A syringe plunger has to push and pull a pin, but it ends in a plain thumb disc. Two identical plates, one from each side, turn that end into a rod eye. Design the plate.

- Thumb disc: 14 mm across, 1.8 mm thick, with rounded edges.
- Under the disc are two crossed ribs, each 1 mm thick and 7 mm wide. One lies between the two plates, which are 1 mm apart; the other stands square to them.
- Pin: 2.0 mm, on the plunger's axis, 9.5 mm beyond the middle of the disc, free to turn.
- With the plunger home, the next part is 15 mm from the disc's middle on the rib side.
- Per plate: 18 N push, 6 N pull.
- Collars on the pin stop the plates from spreading.
- Fitted by pupils' fingers, removable, without glue.
- Annual quantity 80,000.

Sliding on from the side calls for a T-slot: a cross bar for the disc and a stem for the rib. Both are through cuts, so a laser makes the plate in one pass from 3 mm plywood.

The bar of the T is 15.5 mm long for the 14 mm disc and 1.7 mm wide for its 1.8 mm thickness, so it grips and has no slack when push turns to pull. The disc's rounded edge leads it in. The stem is 1.4 mm wide and clears the 1 mm rib.

Push goes into the solid body, 14 mm wide. Pull goes into the two lips beside the stem, each 2.9 mm deep and loaded with 3 N. The head is 21 × 7.5 mm with round ends and reaches less than 4 mm towards the barrel. The body runs 6.5 mm past the centre of the 2.2 mm pin hole and has R3 corners.

CAD program (CadQuery, mm):

```python
"""Clamp plate. Half of a rod eye: its T-slot takes the plunger's thumb disc and one rib.

The origin is the pin's centre; the disc's middle is at x = -9.5, and the barrel lies towards -x."""

import cadquery as cq

SHEET = 3  # the plywood, as each batch measures; the T-slot and the pin hole don't follow it
GRIP = 0.1  # the bar of the T is this much narrower than the thumb disc is thick
CORNER_R = 3
PIN_HOLE = 2.2
THUMB_T = 1.8
HEAD_L = 21
HEAD_W = 7.5
HEAD_SLOT_L = 15.5
CLAMP_HEAD_AT = 9.5
CLAMP_W = 14
CLAMP_END = 6.5
CLAMP_MOUTH = 1.4


plate = (
    cq.Workplane("XY")
    .moveTo((CLAMP_END - CLAMP_HEAD_AT) / 2, 0)
    .rect(CLAMP_END + CLAMP_HEAD_AT, CLAMP_W)
    .extrude(SHEET)
    .edges("|Z and >X")
    .fillet(CORNER_R)
    .moveTo(-CLAMP_HEAD_AT, 0)
    .slot2D(HEAD_L, HEAD_W, 90)
    .extrude(SHEET)
    .moveTo(-CLAMP_HEAD_AT, 0)
    .slot2D(HEAD_SLOT_L, THUMB_T - GRIP, 90)
    .cutBlind(SHEET)
    .moveTo(-CLAMP_HEAD_AT - HEAD_W / 2, 0)
    .rect(HEAD_W, CLAMP_MOUTH)
    .cutBlind(SHEET)
    .moveTo(0, 0)
    .circle(PIN_HOLE / 2)
    .cutBlind(SHEET)
)

result = plate
```
